On the back of a wearable leg frame, extension springs balance the weight of each leg. This part holds the upper hook of one spring. It stands square on an aluminium plate 6 mm thick, in a 4.98 mm hole with a 0.4 mm lead-in at each end, and the spring's centreline runs 11 mm off the plate's face. The spring is 9.5 mm outside, of 1.2 mm wire, with a hook 7.1 mm inside; neighbouring springs hang 11 mm apart. The pull is 41 N at most, along the plate, and the hook rocks a little as the leg swings. Indoor use; 12 are needed a year.

A short turned pin does this, in stainless 303, which cuts cleanly and needs no coating where a hook would rub it off.

The seat is 5 mm in diameter and 6 mm long, so it reaches through the plate and grips the 4.98 mm hole over 5.1 mm, between the lead-in and its own chamfer. The body steps up to 6 mm, but the lead-in opens the hole to 5.78 mm, so the shoulder bears on a ring only 0.11 mm wide and can sink in under the press. A stop on the press must set the height: the pin stands 14 mm off the plate. A neck 4 mm in diameter and 2 mm wide is centred 11 mm above the shoulder: the 1.2 mm wire lies in it freely but cannot wander. The 6 mm head beyond it is 2 mm long and still passes through the 7.1 mm hook.

The weakest place is the root of the seat. 41 N × 11.4 mm, down to where the hole grips, on a 5 mm section gives 38 MPa, which is low for this steel. Both ends have 0.5 mm chamfers, one to start the press fit and one to guide the hook.

CAD program (CadQuery, mm):

```python
"""Spring post."""

import cadquery as cq

PANEL_Y, PANEL_T, PANEL_RIM_T = -153, 10, 6  # the plate's front face where it is 10 thick, that thickness, and the thickness at the post; its rear, where the post stands, is flat
BALANCE_Y = -174
POST_D, POST_SEAT_D, POST_NECK_D, POST_NECK_W, POST_END = 6, 5, 4, 2, 3
PANEL_POST = (PANEL_RIM_T, PANEL_Y - PANEL_T - BALANCE_Y)


def hook_post(seat, neck):
    """Pressed in up to its shoulder, at z = 0; a spring's hook lies in its neck."""
    pin = (
        cq.Workplane("XY")
        .circle(POST_D / 2)
        .extrude(neck + POST_END)
        .union(cq.Workplane("XY").circle(POST_SEAT_D / 2).extrude(-seat))
        .faces("<Z or >Z")
        .edges()
        .chamfer(0.5)
    )
    groove = (
        cq.Workplane("XY")
        .workplane(offset=neck - POST_NECK_W / 2)
        .circle(POST_D)
        .circle(POST_NECK_D / 2)
        .extrude(POST_NECK_W)
    )
    return pin.cut(groove)


result = hook_post(*PANEL_POST)
```
